Background: the push handle of a stair climber is a T, with a round bar across the top of an upright stem. This part joins the two.

- The stem ends square. It is a flat oval aluminium tube, 90 x 25 mm outside with round ends and a 2.5 mm wall.
- The bar is aluminium tube, 30 mm in diameter, centred over the stem and parallel to its 90 mm side.
- A headrest carrier slides on the stem through an opening of 90.5 x 25.5 mm. It must not come off over the top.
- The attendant may push with 200 N on one grip, 180 mm from the middle.
- The open stem should be closed against rain.
- The handle is coated after it is joined.
- Quantity: 200 a year.

A round bar laid on an open oval tube gives a poor, gappy weld. A flat plate between them closes the stem and gives each tube a plain surface to weld to. It is aluminium like its neighbours, laser-cut from 4 mm sheet with no bends.

At 96 x 30 mm with 12 mm corners, it stands out 3 mm beyond the stem's ends and 2.5 mm beyond its flats. That ledge takes the weld round the stem. It is also larger than the headrest carrier's opening, so it forms the upper stop.

A one-sided push of 200 N at 180 mm is 36 N m. Over the stem's 90 mm length that becomes a pair of forces of 400 N, which is light work for the welds.

CAD program (build123d, mm):

```python
"""Neck plate."""

import math
from build123d import *

NECK = (96, 30, 4)
Z = Vector(0, 0, 1)


def outline(points):
    """A face through corners (x, y) or (x, y, radius)."""
    corners = []
    for before, here, after in zip([points[-1], *points], points, [*points[1:], points[0]]):
        p = Vector(*here[:2])
        if len(here) == 2 or not here[2]:
            corners.append((p,))
            continue
        a, b = (Vector(*before[:2]) - p).normalized(), (Vector(*after[:2]) - p).normalized()
        half = math.acos(a.dot(b)) / 2
        reach = here[2] / math.tan(half)
        corners.append((p + a * reach, p + (a + b).normalized() * (here[2] / math.sin(half) - here[2]), p + b * reach))
    edges = []
    for corner, following in zip(corners, [*corners[1:], corners[0]]):
        if len(corner) == 3:
            edges.append(Edge.make_three_point_arc(*corner))
        if (following[0] - corner[-1]).length > 1e-6:
            edges.append(Edge.make_line(corner[-1], following[0]))
    return upward(Face(Wire(edges)))


def upward(face):
    return face if face.normal_at().Z > 0 else -face


def upwards(face, z0, z1, mode=Mode.ADD):
    """Extrudes a plan outline (x, y), or a list of them, from z0 to z1."""
    return extrude([Pos(0, 0, z0) * f for f in (face if isinstance(face, list) else [face])], z1 - z0, dir=Z, mode=mode)


def panel(x0, x1, y0, y1, r=0):
    return outline([(x0, y0, r), (x1, y0, r), (x1, y1, r), (x0, y1, r)])


def centred(wide, deep, r=0):
    return panel(-wide / 2, wide / 2, -deep / 2, deep / 2, r)


with BuildPart() as part:
    upwards(centred(*NECK[:2], 12), 0, NECK[2])

result = part.part
```
